A sanding table tilts about its own inner top edge, and this bracket carries its right end. That edge is the datum; "forward" is away from the disc.

The table's end is 148 mm deep and 20 mm thick, with ports for 3.5 mm tapping screws at 142, 92.5 and 18.5 mm forward and 9.5, 7.5 and 7.5 mm down. A slot in its top, 18.4 mm wide and 6.3 mm deep, 68 mm forward, lets a bar slide out past you. The table must adjust 1 mm to and from the disc.

On the guard beside it are an M6 clamp stud and a 6 mm pin, both 24 mm from the edge, 58 and 33 degrees below horizontal on the disc's side. Tilt runs from 1 degree past level to 45 degrees front down. With the stud out, at 13 degrees, the table must lift off the pin, up and forward at 45 degrees. Its share of the load is 7.4 N m. 20,000 a year, in wood dust.

Everything lies in one plane, so a flat blank does it: 2 mm steel, pierced, blanked and powder coated, with no bends. The steel is S355, as worked out below.

Stud and pin share one curved slot of 24 mm radius, centred on the table's edge, so the edge stays put as the table tilts. The slot is 6.2 mm wide and 71 degrees long: 45 degrees of tilt, 25 between stud and pin, and 1 past level. Its ends therefore serve as stops.

A 6.4 mm gap leads out of the slot where the pin stands at 13 degrees. With the stud in place the bracket can't lift straight out by it; with the stud out, the table lifts away. But from about 7 to 21 degrees of tilt the gap leaves the pin no outer wall, and a load on the table's front can swing the bracket about the stud. Only the stud's grip resists that here, so this end misses its 7.4 N m. The designer of the bracket at the table's other end is therefore asked to make it carry these 7.4 N m on top of its own share. There the pin sits below the stud, so the load presses it on the slot's inner wall, which no gap cuts.

The plate reaches 44 mm below the table's edge, to carry metal round the slot. The pin's line of force passes 24 x sin 25 = 10.1 mm from the stud, so 7.4 N m presses the pin outward with 730 N. If the top edge sloped down from the table's edge, it would leave a neck only 4.8 mm wide and 2 mm thick over the slot's upper end. At level that force would act 5.6 mm from the neck's middle and bend it to about 530 MPa; DC01 yields at 280 MPa at most. So the top edge rises, behind the disc's face, and leaves 12 mm of metal over the slot's end. The worst comes at about 7 degrees, with the pin beside the gap: the 730 N acts 8.7 mm from the middle of the 9.8 mm of metal behind the slot's end, and bends it to about 200 MPa. DC01 is only sure to bear 140 MPa, hence the S355. The arm under the slot needs its depth as well. Just past 21 degrees of tilt the pin presses on its free end, beside the gap. With the lower edge 4 mm higher, the arm would be 9.75 mm wide where the 730 N acts 16.4 mm from its middle, and would bend to about 375 MPa; S355 is only sure to bear 355 MPa. With the edge where it is, the arm is 13.6 mm wide there, the force acts 17.4 mm from its middle, and the stress is about 205 MPa. The three screw holes are slots that allow 1 mm each way. The notch for the bar is 20.4 mm wide, so the bar still passes at either end of that adjustment.

The part in CadQuery (millimetres):

```python
"""Right bracket."""

from math import cos, radians, sin
import cadquery as cq

tilt_from, tilt_to = -1, 45  # a degree past level, so that it can be squared
table_depth = 148
table_height = 20
table_shift = 1
slot_y, slot_width, slot_depth, bracket_t = -68, 18.4, 6.3, 2
table_ports = [(-142, -9.5), (-92.5, -7.5), (-18.5, -7.5)]
arc_r, arc_width = 24, 6.2
right_stud = -58
right_pin = -33
exit_tilt, exit_angle = 13, -45  # at this tilt the table lifts off its pins


def polar(r, angle, at=(0, 0)):
    return at[0] + r * cos(radians(angle)), at[1] + r * sin(radians(angle))


def outline(*points):
    """A polygonal plate; a third number rounds that corner."""
    plate = cq.Workplane("YZ").polyline([p[:2] for p in points]).close().extrude(bracket_t)
    for y, z, r in (p for p in points if len(p) > 2):
        plate = plate.edges(cq.selectors.NearestToPointSelector((bracket_t / 2, y, z))).fillet(r)
    return plate


def table_end(*lower_edge):
    """An end plate, with the slot's notch."""
    notch = [(slot_y + side * (slot_width / 2 + table_shift), z, 0.8) for side, z in ((1, 0), (1, -slot_depth - 0.5), (-1, -slot_depth - 0.5), (-1, 0))]
    return outline(*notch, (-table_depth, 0, 1), (-table_depth, -table_height, 1), *lower_edge)


def arc_slot(stud, pin):
    """The slot in which a stud and a pin run; its ends are the table's stops. With the stud out, the pin can leave by a gap."""
    start, end = min(stud, pin) - tilt_to, max(stud, pin) - tilt_from
    middle = (start + end) / 2
    outer, inner = arc_r + arc_width / 2, arc_r - arc_width / 2
    slot = (
        cq.Workplane("YZ")
        .moveTo(*polar(outer, start))
        .threePointArc(polar(outer, middle), polar(outer, end))
        .threePointArc(polar(arc_width / 2, end + 90, at=polar(arc_r, end)), polar(inner, end))
        .threePointArc(polar(inner, middle), polar(inner, start))
        .threePointArc(polar(arc_width / 2, start - 90, at=polar(arc_r, start)), polar(outer, start))
        .close()
        .extrude(bracket_t)
    )
    gap = (
        cq.Workplane("YZ")
        .transformed(offset=(*polar(arc_r, pin - exit_tilt), 0), rotate=(0, 0, exit_angle - exit_tilt))
        .rect(arc_r, arc_width + 0.2, centered=(False, True))
        .extrude(bracket_t)
    )
    return slot.union(gap)


# the slots set the gap to the disc
ports = cq.Workplane("YZ").pushPoints(table_ports).slot2D(2 * table_shift + 3.8, 3.8).extrude(bracket_t)

bracket = (
    # deep under the slot and over its end, where the pin's load bends it; at full tilt the top edge stays behind the disc's face
    table_end((-98, -table_height, 1), (-96, -31, 2), (-8, -45, 25), (26, -32, 20), (35, -8, 5), (32, 5, 8), (4, 0))
    .cut(arc_slot(right_stud, right_pin))
    .cut(ports)
)

result = bracket
```
